A dummy hose on a children's cupboard ends at the door, and this piece is what its nut screws onto. Each cupboard has one; we build 2,000 a year.

The door is 18 mm MDF. From its front face, our datum, a 12 mm hole goes 9 mm deep, followed by a 6.6 mm hole to the back. An M6 countersunk screw, 25 long with a locking patch, comes from inside, and its tip reaches 7 mm in front of the door.

The hose's hexagon nut has a G1/2 thread, 7 mm deep to its washer. Done up, it must stay 1 mm off the lacquer. Hand tightening gives 2 to 3 Nm and the screw's patch up to 3. The piece may not turn under either, and nothing can hold it from the front. A child hanging on the hose puts 250 N downward where the hose leaves the nut, 16 mm from the door. Lead-free metal only.

Two parts of the job pull apart: the piece must resist turning while screw and nut are done up, and resist being levered off afterwards. A knurled sleeve does the first, a broad shoulder the second.

The sleeve is 12.1 mm over its knurl and 8.5 long, pressed into the 12 mm hole. I estimate that it holds about 4 Nm in MDF, above the nut's 3; that margin should be tested. It stops half a millimetre short of the hole's floor, so the screw pulls the shoulder onto the door's face.

The threaded end is G1/2 and 8 mm long: 7 inside the nut and 1 of clearance. The child's 250 N, 16 mm out, tries to tip the piece about the shoulder's rim, which puts 250 × 16 / 10.5 = 380 N on the M6 screw. The M6 thread runs right through, so the screw engages about 15 mm.

It is turned from aluminium 6061-T6 bar, which contains no lead and stays bright without plating.

The part in CadQuery (millimetres):

```python
"""Door stub. Pressed into the door's face by its knurl, and drawn onto its shoulder by a screw from inside."""

import cadquery as cq

CHAMFER = 0.5
M6 = 6
SLEEVE_D = 12.1
SLEEVE_L = 8.5
G_D = 20.955
G_START = 1.2
G_NUT_DEEP = 7
NUT_GAP = 1
STUB_L = G_NUT_DEEP + NUT_GAP

stub = (
    cq.Workplane("XY")
    .circle(G_D / 2)
    .extrude(STUB_L)
    .faces(">Z")
    .edges()
    .chamfer(G_START)
    .faces("<Z")
    .workplane()
    .circle(SLEEVE_D / 2)
    .extrude(SLEEVE_L)
    .faces("<Z")
    .edges()
    .chamfer(CHAMFER)
    .faces("<Z")
    .workplane()
    .hole(M6)  # tapped
)

result = stub
```
